The piston drives one rod of a small air cylinder and carries a magnet for position switches. Datum: its rear end; z runs forward.

Requirements:
- Runs in a 10 mm anodised bore on a bought split guide ring, 10 x 8 x 2; metal must not touch the bore.
- Double-acting seal 10 x 6.5 x 1.4, in a groove 1.8 mm wide.
- Rod: 5.96 mm, with an M3 spigot 5.5 mm long beyond its shoulder. The joint must not leak.
- Ring magnet 9 x 6 x 2, held from behind by a holder 2.3 mm long with a 4 mm bore. Blows on the holder must not pass through the magnet.
- It is tightened on the rod from behind, through the holder's bore.
- Loads: 8 bar from either side, a 270 N blow on the front face, 200 N pull in the thread.
- 10,000 a year.

Everything here must run true to the rod, so head, grooves, pilot and thread are cut in one chucking. C360 brass suits that, and it is kinder to the bore than steel if a guide ring fails.

From the rear, a 3.96 mm pin takes the holder, then a 5.8 mm hub takes the magnet. The hub is 2.1 mm long and the magnet 2 mm, so the holder rests on the hub and a blow bypasses the magnet.

The head is 9.7 mm, which leaves 0.15 mm all round. The seal groove comes first, with a 6.5 mm root. The guide ring's groove, 8 mm at the root and 2.1 mm wide, is nearer the front.

A 6 mm pilot, 1 mm deep, centres the rod. The M3 thread is blind, so air cannot pass along it. A socket for a 2 mm key, 1.5 mm deep, is broached in the pin; 1 mm of solid brass separates its drilling from the thread's. Overall length is 10.9 mm.

The model, in CadQuery:

```python
"""Piston. A pin for the holder, a hub for the magnet, and a head grooved for seal and guide ring. The thread is blind, so no air passes along it.
The key's socket in the pin stays open through the holder's bore."""

import math
import cadquery as cq

BORE = 10
ROD = 6
M3, M4, M5 = 3, 4, 5
TAP_DRILL = {M3: 2.5, M4: 3.3, M5: 4.2}
THREAD_MOUTH = 0.1  # countersink round a tapped hole
EDGE = 0.1  # broken edges of the end faces
LEAD, LEAD_ANGLE = 0.2, 30  # lead-in for seals and press fits, measured on the radius
RUNNING = 0.04
HOLDER_STUB, HOLDER_FLANGE, HOLDER_BORE = 1.3, 1, 4
MAGNET_BORE = 6
MAGNET_T = 2
MAGNET_PLAY = 0.1
HUB_PLAY = 0.2
PISTON_PLAY, PISTON_LAND, PISTON_FRONT_LAND, PISTON_PILOT = 0.3, 0.8, 1, 1  # the lands stay clear of the bore
PISTON_THREAD, PISTON_DRILLED = 6.3, 7.1
PISTON_KEY, PISTON_KEY_DEPTH, PISTON_KEY_DRILLED = 2, 1.5, 1.8  # for a 2 mm hexagon key
GUIDE_GROOVE_D, GUIDE_GROOVE_W = 8, 2.1  # for a split guide ring 10 x 8 x 2
PISTON_GROOVE_D, PISTON_GROOVE_W = 6.5, 1.8  # for a compact double-acting seal 10 x 6.5 x 1.4
LEAD_LENGTH = LEAD / math.tan(math.radians(LEAD_ANGLE))
PISTON_D = BORE - PISTON_PLAY
HUB_D = MAGNET_BORE - HUB_PLAY
PIN_D, HOLDER_LENGTH = HOLDER_BORE - RUNNING, HOLDER_STUB + HOLDER_FLANGE
HEAD_Z = HOLDER_LENGTH + MAGNET_T + MAGNET_PLAY
PISTON_GROOVE_Z = HEAD_Z + PISTON_LAND
GUIDE_GROOVE_Z = PISTON_GROOVE_Z + PISTON_GROOVE_W + PISTON_LAND
PISTON_LENGTH = GUIDE_GROOVE_Z + GUIDE_GROOVE_W + PISTON_FRONT_LAND

# turned body, with the rod's pilot bore in its front face
piston = (
    cq.Workplane("XZ")
    .polyline([
        (0, 0),
        (PIN_D / 2 - LEAD, 0),
        (PIN_D / 2, LEAD_LENGTH),
        (PIN_D / 2, HOLDER_LENGTH),
        (HUB_D / 2 - LEAD, HOLDER_LENGTH),
        (HUB_D / 2, HOLDER_LENGTH + LEAD),
        (HUB_D / 2, HEAD_Z),
        (PISTON_D / 2 - LEAD, HEAD_Z),
        (PISTON_D / 2, HEAD_Z + LEAD),
        (PISTON_D / 2, PISTON_LENGTH - EDGE),
        (PISTON_D / 2 - EDGE, PISTON_LENGTH),
        (ROD / 2 + LEAD, PISTON_LENGTH),
        (ROD / 2, PISTON_LENGTH - LEAD),
        (ROD / 2, PISTON_LENGTH - PISTON_PILOT),
        (0, PISTON_LENGTH - PISTON_PILOT),
    ])
    .close()
    .revolve(360, (0, 0, 0), (0, 1, 0))
)

# grooves for seal and guide ring
for root, z, width in ((PISTON_GROOVE_D, PISTON_GROOVE_Z, PISTON_GROOVE_W), (GUIDE_GROOVE_D, GUIDE_GROOVE_Z, GUIDE_GROOVE_W)):
    piston = piston.cut(cq.Workplane("XY", origin=(0, 0, z)).circle(BORE / 2).circle(root / 2).extrude(width))

# blind thread for the rod
pilot_floor = cq.Workplane("XY", origin=(0, 0, PISTON_LENGTH - PISTON_PILOT))
piston = (
    piston
    .copyWorkplane(pilot_floor)
    .cskHole(M3, M3 + 2 * THREAD_MOUTH, 90, PISTON_THREAD)
    .copyWorkplane(pilot_floor)
    .hole(TAP_DRILL[M3], PISTON_DRILLED)
)

# socket for the key
piston = (
    piston
    .cut(cq.Workplane("XY").circle(PISTON_KEY / 2).extrude(PISTON_KEY_DRILLED))
    .cut(cq.Workplane("XY").polygon(6, PISTON_KEY / math.cos(math.radians(30))).extrude(PISTON_KEY_DEPTH))
)

result = piston
```
